- Connects the customer's vacuum hose to a pump inlet, and holds a dirt screen that must come out for rinsing.
- Upper end: KF25 to ISO 2861. Rim 40 × 3 mm with a 15° back, recess 26.2 × 2.5 mm, with room for the clamp below the rim.
- Lower end: a 33 mm boss whose top is the datum. It has a G1/2 thread tapped 15 mm deep, with a recess 26.2 mm wide and 1.5 mm deep at its mouth for a 21 × 2 mm O-ring.
- The screen, 19 mm across and 0.5 mm thick, lies on a ledge 18 mm below the datum.
- Passes 17.6 m³/h of air and water vapour, down to about 1 mbar.
- Yearly need: 3,000.

The interfaces are all round about one axis, so the adapter is turned from 6061 bar. That gives the sealing faces the finish vacuum needs.

The rim follows the standard. The 28 mm neck below it covers the O-ring recess and bears on the boss, which squeezes the 2 mm ring to 1.5 mm. The face stands 18 mm above the boss, leaving over 13 mm of straight neck for the clamp.

An 18 mm nose reaches 17.5 mm down and traps the screen on its ledge. Unscrewing the adapter frees it.

The passage is 14.2 mm wide. A 14 mm hexagon is broached into its upper end, so the adapter is tightened from inside and the neck needs no flats. A wall of 1.9 mm is left between the bore and the thread relief. Tightening torque must be limited accordingly.

With a hexagon right through, nothing would stop the key short of the screen, which lies 35.5 mm below the KF face. The short arm of an ordinary 14 mm key is over 50 mm long, so it would land on the mesh and could tear it. The wall at the thread relief would also shrink to 0.9 mm at the hexagon's corners. So the hexagon ends 10 mm below the recess floor. It is made by rotary broaching, with a groove 17 mm across and 3 mm wide at its end for the chips. The round 14.2 mm bore below stops the key, which is 16.2 mm across its corners, 20 mm above the screen.

The part in CadQuery (millimetres):

```python
"""Inlet adapter."""

from math import cos, radians, tan
import cadquery as cq

G12 = 20.955
RELIEF = 3
GROOVE_H = 1.5
BOSS_H = 21
LEDGE_H = 3
KF_D, KF_RIM, KF_TAPER, KF_RECESS, KF_RECESS_H, KF_NECK = 40, 3, 15, 26.2, 2.5, 28  # ISO 2861 KF25
ADAPTER_H, ADAPTER_BORE, ADAPTER_KEY, ADAPTER_NOSE, ADAPTER_THREAD = 18, 14.2, 14, 18, 13.5
SCREEN_T = 0.5
KEY_DEPTH, KEY_GROOVE_D, KEY_GROOVE_W = 10, 17, 3  # the round bore below the chip groove keeps the key off the screen


def adapter_outline():
    """(r, z) from the nose that holds the screen to the KF face."""
    nose, back, r = LEDGE_H + SCREEN_T - BOSS_H, ADAPTER_H - KF_RIM, ADAPTER_NOSE / 2
    return [
        (r, nose),
        (r, -ADAPTER_THREAD),
        (G12 / 2, 1.5 - ADAPTER_THREAD),
        # thread relief
        (G12 / 2, -GROOVE_H - RELIEF),
        (r, -GROOVE_H - RELIEF),
        (r, -GROOVE_H),
        (G12 / 2, -GROOVE_H),
        (G12 / 2, 0),
        (KF_NECK / 2, 0),
        (KF_NECK / 2, back - (KF_D - KF_NECK) / 2 * tan(radians(KF_TAPER))),
        (KF_D / 2, back),
        (KF_D / 2, ADAPTER_H),
    ]


outline = adapter_outline()
adapter = (
    cq.Workplane("XZ")
    .polyline([(0, outline[0][1]), *outline, (0, ADAPTER_H)])
    .close()
    .revolve(360, (0, 0), (0, 1))
    .faces(">Z")
    .workplane()
    .cboreHole(ADAPTER_BORE, KF_RECESS, KF_RECESS_H)
)
key_end = ADAPTER_H - KF_RECESS_H - KEY_DEPTH
key = (
    cq.Workplane("XY", origin=(0, 0, key_end))
    .polygon(6, ADAPTER_KEY / cos(radians(30)))
    .extrude(ADAPTER_H - key_end)
)
chip_groove = (
    cq.Workplane("XY", origin=(0, 0, key_end - KEY_GROOVE_W))
    .circle(KEY_GROOVE_D / 2)
    .extrude(KEY_GROOVE_W)
)

result = adapter.cut(key).cut(chip_groove)
```
